The right rear corner of a robot's body needs a cover that also serves as a small control panel. Measure from the centreline, the ground and the tail face (forward positive), mm.

Body: 275 to the side, rear corner radius 70, joint with the side panel 135 forward. Its lower edge is at 228, 2 above the bumper. At the centreline the cover meets the left one, with a gap of 0.2. The deck, 2 thick, is at height 374 at 30 forward and climbs forward at 7.5 degrees. Its M4 screws are at (150 out, 43 forward) and (232, 110). The floor plate's top is at 230, with M4 screws from below at 76 and 168 out, 26 forward. The side panel's M4 screw is 168 forward at height 318.

In the tail face, at height 300: a 22 sonar at 70 out, a brake-release button at 110 and a charging socket at 150, both for 22.3 holes and walls of a few millimetres.

Load: 375 N on 140 of deck edge. Rain and washing. 40 a year.

Printing suits this cover: it has a ledge, three ribs, two feet, a tongue and two bosses inside, and only 40 are needed. It is sintered from PA12 and painted.

The wall is 3 mm thick, thin enough for the panel nuts of button and socket. The three holes lie 40 mm apart in the flat part of the tail face, which ends 205 mm out where the corner begins, so every flange seats flat.

The deck is screwed to the two bosses, which stand 0.6 mm above a ledge 22 mm wide and 3.5 mm thick; under load it bends down onto the ledge. With 375 N acting 11 mm out over 140 mm, the ledge sees about 14 MPa. A bevel 30 mm wide joins ledge and wall.

The wall alone is too weak for this load, which acts 39.5 mm inside the wall's middle: over the same 140 mm a bare wall sees about 70 MPa, and sintered PA12 breaks at about 48. So three ribs 4 mm thick, at 20, 88 and 190 mm out, join wall, bevel and ledge, reach 45 mm forward of the tail face and stand on the floor plate, under the load. Even a rib that takes all 375 N, with no help from the floor plate, sees only 375 × 39.5 / (4 × 45² / 6) = 11 MPa. Between the ribs, at most 98 mm apart, the bevel is bent only by the 11 mm from its fold with the ledge to the load: 375 × 11 / (140 × 3² / 6) = 20 MPa.

The side has no floor plate under it, and no ribs. It runs only 65 mm past the corner, whose curve holds the fold. The load, 41 mm inside the side's face, tips the bevel, 34 mm high, inward and so bends the ledge sideways, which sees 375 / 140 × 41 / 34 × 65² / 2 / (3.5 × 22² / 6) = 24 MPa there.

The feet take their screws from below, so none shows on the tail. A tongue reaches 43 mm past the joint behind the side panel and holds that panel's screw in a brass insert. Feet and deck bosses have the same M4 inserts.

CAD program (build123d, mm):

```python
"""Tail right, drawn as the left one and mirrored at the end.

x = 0 is the centreline and z = 0 the ground. The robot faces -y, its tail face lies at y = 470, and its right side is -x.
"""

import math
from functools import cache
from build123d import *

FLOOR_Z = 226
FLOOR_T = 4
FLOOR_TOP = FLOOR_Z + FLOOR_T
BODY_HALF = 275
TAIL_Y = 470
TAIL_R = 70
BODY_Z = 228
BEVEL_W, BEVEL_H, SILL, BODY_WALL, LEDGE_W = 30, 34, 8, 3, 22
TAIL_SEAM = 335
MIDDLE_SEAM = 0.2  # gap at the centreline: the tail is in halves that fit the printer
RIDGE_Y, RIDGE_Z, RIDGE_R, NOSE_SLOPE, TAIL_SLOPE, DECK_T = -135, 450, 400, 17, 7.5, 2
PANEL_SCREWS = [(-112, 311), (302, 318)]
SHELL_FEET_X, SHELL_FOOT_IN = (76, 168), 26
RIBS_X, RIB_T, RIB_DEEP = (20, 88, 190), 4, 45  # clear of the feet, the panel nuts and the leads behind them
TAIL_DECK_SCREWS = [(150, 427), (232, 360)]
TAIL_SENSOR, TAIL_BUTTON, TAIL_SWITCH = (70, 300), (110, 300), (150, 300)  # on the right, the last takes the charging socket
SENSOR_D, PANEL_HOLE = 22, 22.3  # IEC 60947-5-1 panel hole
DOWN = (Align.CENTER, Align.CENTER, Align.MAX)
INSERT_HOLE, INSERT_DEPTH = 5, 10  # heat-set insert M4 x 8
FLIP = Rot(180, 0, 0)


def sin(degrees):
    return math.sin(math.radians(degrees))


def cos(degrees):
    return math.cos(math.radians(degrees))


def tan(degrees):
    return math.tan(math.radians(degrees))


def facing(at, way):
    """A place whose z axis points along way."""
    return Location(Plane(at, x_dir=(0, 1, 0) if abs(way[0]) > 0.9 else (1, 0, 0), z_dir=way))


def bore(d, depth):
    Cylinder(d / 2, depth, align=DOWN, mode=Mode.SUBTRACT)


def insert_boss(length=11):
    """A boss below the place, with the hole for an M4 heat-set insert."""
    Cylinder(6, length, align=DOWN)
    bore(INSERT_HOLE, INSERT_DEPTH)


def block(x, y, z, mode=Mode.ADD):
    with Locations((sum(x) / 2, sum(y) / 2, sum(z) / 2)):
        Box(abs(x[1] - x[0]), abs(y[1] - y[0]), abs(z[1] - z[0]), mode=mode)


def rounded(points, radius):
    """A polygon with one corner radius, or one for each corner."""
    radii = radius if isinstance(radius, list) else [radius] * len(points)
    with BuildSketch() as outline:
        Polygon(*points, align=None)
        for point, r in zip(points, radii):
            if r:
                fillet(outline.vertices().sort_by_distance((*point, 0))[0], r)
    return outline.sketch


RIDGE_TURN = NOSE_SLOPE + TAIL_SLOPE
RIDGE_START = RIDGE_Y - RIDGE_R * tan(RIDGE_TURN / 2) * cos(NOSE_SLOPE)
RIDGE_END = RIDGE_Y + RIDGE_R * tan(RIDGE_TURN / 2) * cos(TAIL_SLOPE)
CREST_Y = RIDGE_START + RIDGE_R * sin(NOSE_SLOPE)


def deck_z(y):
    """Height of the deck: two slopes and the round ridge between them."""
    if y <= RIDGE_START:
        return RIDGE_Z + (y - RIDGE_Y) * tan(NOSE_SLOPE)
    if y >= RIDGE_END:
        return RIDGE_Z - (y - RIDGE_Y) * tan(TAIL_SLOPE)
    return deck_z(RIDGE_START) + math.sqrt(RIDGE_R**2 - (y - CREST_Y) ** 2) - RIDGE_R * cos(NOSE_SLOPE)


def deck_slope(y):
    return math.degrees(math.asin((CREST_Y - min(max(y, RIDGE_START), RIDGE_END)) / RIDGE_R))


def on_deck(x, y, above=0):
    return Pos(x, y, deck_z(y)) * Rot(deck_slope(y), 0, 0) * Pos(0, 0, above)


def wall_corners(x, y, inward, ledge=True):
    """The wall where the body's outline passes (x, y): sill, side, shoulder bevel and the ledge under the deck."""
    def at(depth, z):
        return (x + inward[0] * depth, y + inward[1] * depth, z)

    def under_deck(depth, drop):
        return at(depth, deck_z(y + inward[1] * depth) - drop)

    shoulder, seat = deck_z(y + inward[1] * BEVEL_W) - BEVEL_H, DECK_T + 0.6
    outside = [at(SILL, BODY_Z), at(0, BODY_Z + SILL), at(0, shoulder), under_deck(BEVEL_W, 0)]
    top = [under_deck(BEVEL_W, seat), under_deck(BEVEL_W + LEDGE_W, seat), under_deck(BEVEL_W + LEDGE_W, seat + 3.5), under_deck(BEVEL_W - 1, seat + 3.5)]
    inside = [at(BODY_WALL, shoulder - 1.1), at(BODY_WALL, BODY_Z + SILL + 1.2), at(SILL + 4.2, BODY_Z)]
    return outside + (top if ledge else [under_deck(BEVEL_W, 1.5 * BODY_WALL)]) + inside


def wall_section(x, y, inward, ledge=True):
    return Face(Wire.make_polygon(wall_corners(x, y, inward, ledge)))


def corner_walls(end_y, radius, seam_y):
    """Sections along one end of the body, round its corner, and along the side to the seam."""
    way = 1 if end_y < 0 else -1
    cx, cy = BODY_HALF - radius, end_y + way * radius
    across = [wall_section(x, end_y, (0, way)) for x in (MIDDLE_SEAM / 2, cx)]
    corner = [wall_section(cx + radius * sin(a), cy - way * radius * cos(a), (-sin(a), way * cos(a))) for a in range(0, 91, 10)]
    side = [wall_section(BODY_HALF, cy + (seam_y - cy) * k / 10, (-1, 0)) for k in range(11)]
    return across, corner, side


def shell_fixings(end_y, seam_y, panel_screw, deck_screws):
    """Feet on the floor, the tongue behind the side panel, and bosses under the deck."""
    way = 1 if end_y < 0 else -1
    foot = [(8.5, 0), (SHELL_FOOT_IN + 8, 0), (SHELL_FOOT_IN + 8, 13), (1.5, 17), (1.5, 7)]
    for x in SHELL_FEET_X:
        extrude(Plane.YZ.offset(x) * rounded([(end_y + way * d, FLOOR_TOP + h) for d, h in foot], 0), amount=7, both=True)
        with Locations(Pos(x, end_y + way * SHELL_FOOT_IN, FLOOR_TOP) * FLIP):
            bore(INSERT_HOLE, INSERT_DEPTH)
    y, z = panel_screw
    inner = BODY_HALF - BODY_WALL
    block((inner - 11, inner), (seam_y - way * 1, y + way * 10), (z - 12, z + 12))
    block((inner - 11, inner + 1), (seam_y - way * 22, seam_y - way * 1), (z - 12, z + 12))
    with Locations(facing((inner, y, z), (1, 0, 0))):
        bore(INSERT_HOLE, INSERT_DEPTH + 1)
    with Locations(*[on_deck(x, y, -DECK_T) for x, y in deck_screws]):
        insert_boss()


def tail_ribs():
    """They carry the deck's load from the ledge to the floor plate; their edges end within wall, bevel and ledge."""
    shoulder, drop = deck_z(TAIL_Y - BEVEL_W) - BEVEL_H, DECK_T + 2.35  # down to the middle of the ledge
    under_ledge = [(d, deck_z(TAIL_Y - d) - drop) for d in (RIB_DEEP, BEVEL_W)]
    rib = [(8.5, FLOOR_TOP), (RIB_DEEP, FLOOR_TOP), *under_ledge, (1.5, shoulder), (1.5, FLOOR_TOP + 7)]
    for x in RIBS_X:
        extrude(Plane.YZ.offset(x) * rounded([(TAIL_Y - d, z) for d, z in rib], 0), amount=RIB_T / 2, both=True)


@cache
def make_tail_left():
    with BuildPart() as tail:
        for sections in corner_walls(TAIL_Y, TAIL_R, TAIL_SEAM):
            loft(sections)
        shell_fixings(TAIL_Y, TAIL_SEAM, PANEL_SCREWS[1], TAIL_DECK_SCREWS)
        tail_ribs()
        for (x, z), d in ((TAIL_SENSOR, SENSOR_D), (TAIL_BUTTON, PANEL_HOLE), (TAIL_SWITCH, PANEL_HOLE)):
            with Locations(facing((x, TAIL_Y + 1, z), (0, 1, 0))):
                bore(d, 5)
    return tail.part


part = make_tail_left()

with BuildPart() as mirrored:
    add(part)
    mirror(about=Plane.YZ, mode=Mode.REPLACE)

result = mirrored.part
```
